Wanted: the housing between bearing and motor in the hip and knee drives of a gait trainer. All heights count from the mounting face of the leg's chassis.

- The chassis has an 84 mm bore, 6.5 deep, six M4 threads and two 4 mm dowels standing 6 mm proud, all on a 92.5 mm circle. The threads lie 50, 95 and 160 degrees to either side of the line down the leg, the dowels 127.5 degrees.
- A crossed roller bearing, 80 mm outside, lies from -6.5 to 6.5. Its split outer ring must be clamped endways.
- A gear ring, 85 mm outside, lies from 16 to 26 and is held by twelve M3 on a 76 mm circle. The motor's spigot fills the same bore up to 30.
- A 63.4 mm cup turns inside the ring, and a 68 mm shaft seal sits just above the bearing.
- Grease must stay in.
- A cover leaves 101 mm of diameter.
- Peak torque is 123 N m.
- 480 a year.

Everything here is round and must run true, so it is a turned part in 6061, drilled afterwards. The body is 100 mm across and 30 high, inside the cover's 101.

From below, one 80 mm bore takes both halves of the bearing's split ring and keeps them in line. The housing's end stops 0.5 mm short of the chassis' floor, so it can't touch there before the ring is clamped, and a foil shim evens out the bearing's width. A spigot 6 mm long centres it in the 84 mm bore.

From above, an 85 mm bore seats the gear ring and leaves 4 mm for the motor's spigot. The web between is 9.5 mm thick, holds the twelve M3 threads, and has a 68 mm bore for seal and cup. A recess 0.8 mm deep in its face takes an O-ring.

At the peak the dowels share 123 / 0.046 = 2.7 kN, which is about 55 MPa on their 4 x 6 mm seats even without friction.

The part in CadQuery (millimetres):

```python
"""Gear housing. The chassis' mounting face lies at z = 30 (DECK), and the motor's side is up."""

import math
import cadquery as cq

CLEAR = {2: 2.4, 3: 3.4, 4: 4.5, 5: 5.5, 6: 6.6, 8: 9, 10: 11, 12: 13}  # ISO 273 clearance holes
PIN_PRESS = 0.02  # the chassis' holes grip the m6 dowels and are this much under size; the housing's are this much over, and slide on
DECK = 30
CROSSED_OD = 80  # outer diameter
CROSSED_B = 13  # width
ROLLER_LOW = 23.5
ROLLER_TOP = ROLLER_LOW + CROSSED_B
GEAR_ROOM = 68
SPIGOT_D = 84
SPIGOT_LOW = 24
DOWEL_ANGLES = (127.5, 232.5)
SPLINE_D = 85
SPLINE_PCD = 76
SPLINE_SCREWS = 12
SPLINE_LOW = 46
DOWEL_D = 4
SEAL_DEPTH = 0.8
DRIVE_D, DRIVE_PCD, DRIVE_ANGLES, GEAR_TOP = 100, 92.5, (50, 95, 160, 200, 265, 310), 60


def polar(r, angle):
    return r * math.cos(math.radians(angle)), r * math.sin(math.radians(angle))


def corners(profile):
    """A turned profile's points (radius, z), from (diameter, z) or (diameter, z, chamfer)."""
    spots, points = [cq.Vector(p[0] / 2, p[1]) for p in profile], []
    for k, p in enumerate(spots):
        near = (spots[k - 1], spots[(k + 1) % len(spots)])
        points += [p + (q - p).normalized() * profile[k][2] for q in near] if len(profile[k]) > 2 else [p]
    return [(round(p.x, 4), round(p.y, 4)) for p in points]


def drive_screws():
    return [polar(DRIVE_PCD / 2, a) for a in DRIVE_ANGLES]


def housing_dowels():
    return [polar(DRIVE_PCD / 2, a) for a in DOWEL_ANGLES]


GEAR_HOUSING = [(CROSSED_OD, SPIGOT_LOW, 0.5), (SPIGOT_D - 0.07, SPIGOT_LOW, 0.4), (SPIGOT_D - 0.07, DECK),  # one bore holds both halves of the bearing's outer ring
                (DRIVE_D, DECK, 0.4), (DRIVE_D, GEAR_TOP, 0.4), (SPLINE_D, GEAR_TOP, 0.5), (SPLINE_D, SPLINE_LOW), (GEAR_ROOM + 2.4, SPLINE_LOW),
                (GEAR_ROOM + 2.4, SPLINE_LOW - SEAL_DEPTH), (GEAR_ROOM, SPLINE_LOW - SEAL_DEPTH), (GEAR_ROOM, ROLLER_TOP, 0.3), (CROSSED_OD, ROLLER_TOP)]

housing = cq.Workplane("XZ").polyline(corners(GEAR_HOUSING)).close().revolve(360, (0, 0), (0, 1))

deck = cq.Workplane("XY", origin=(0, 0, DECK))
screw_holes = deck.pushPoints(drive_screws()).circle(CLEAR[4] / 2).extrude(GEAR_TOP - DECK)
dowel_holes = deck.pushPoints(housing_dowels()).circle((DOWEL_D + PIN_PRESS) / 2).extrude(8)
spline_holes = (
    cq.Workplane("XY", origin=(0, 0, SPLINE_LOW))
    .polarArray(SPLINE_PCD / 2, 0, 360, SPLINE_SCREWS)
    .circle(3 / 2)
    .extrude(ROLLER_TOP - SPLINE_LOW)
)

result = housing.cut(screw_holes).cut(dowel_holes).cut(spline_holes)
```
